The encoder's lamp is a small LED in a metal can, and neither can nor legs may touch the earthed aluminium base it stands in. Design the piece between them.

The base offers a round pocket, 7.5 across and 7.5 deep, with a slot 5 wide open to one side over the full depth. Take the pocket's floor, a ledge round a 6 mm hole, as z 0. The lamp's flange is 5.4 across and 0.3 thick; its underside must lie at z 5.5 and its axis on the pocket's. Two legs, 0.45 thick and 3.5 long, point down, 2.54 apart and side by side as seen from the slot. A 0.8 mm wire is soldered to each and leaves through the slot at z 2.5. The lamp takes 0.1 W. Everything is bonded in place. One per motor, 10,000 a year.

This calls for an insulator with small, repeatable features, so it is moulded. PBT with 30% glass keeps its size when warm and takes up little moisture, which holds the lamp's height.

The body is a plug 7.45 across at the top and 7.5 high, tapered by half a degree to leave the tool and enter the pocket. A seat 5.45 across and 2 deep centres the lamp's flange and puts its underside at z 5.5.

Below the seat each leg has its own channel, 1.2 wide and open toward the slot. The soldered wire is lowered in from above with the lamp and leaves sideways. A wall of 1.3 mm between the channels keeps the joints apart. A 1 mm floor stays under them, and the legs end 1 mm above it. All hollows open upward, so the tool needs no slide.

The part in OpenSCAD (millimetres):

```openscad
// Lamp holder. It keeps the lamp's can, legs and joints off the base; each leg has a channel, open toward +x for its wire.

$fn = 96;

DRAFT = 1;
LAMP_FLANGE = [5.4, 0.3];
LAMP_PITCH = 2.54;
HOLDER_D = 7.5;
HOLDER_L = 7.5;
HOLDER_FLOOR = 1;
HOLDER_PLAY = 0.05;
LAMP_SEAT = 2;
LEG_CHANNEL_W = 1.2;

eps = 0.01;
slope = tan(DRAFT / 2);

module leg_channel() {
    depth = HOLDER_L - HOLDER_FLOOR;
    hull()
        for (x = [0, HOLDER_D])
            translate([x, 0, HOLDER_FLOOR])
                cylinder(h = depth + eps,
                         r1 = LEG_CHANNEL_W / 2 - depth * slope,
                         r2 = LEG_CHANNEL_W / 2 + eps * slope);
}

module holder() {
    holder_r = (HOLDER_D - HOLDER_PLAY) / 2;
    difference() {
        cylinder(h = HOLDER_L, r1 = holder_r - HOLDER_L * slope, r2 = holder_r);
        translate([0, 0, HOLDER_L - LAMP_SEAT])
            cylinder(h = LAMP_SEAT + eps, d = LAMP_FLANGE[0] + HOLDER_PLAY);
        for (y = [LAMP_PITCH / 2, -LAMP_PITCH / 2])
            translate([0, y, 0])
                leg_channel();
    }
}

holder();
```
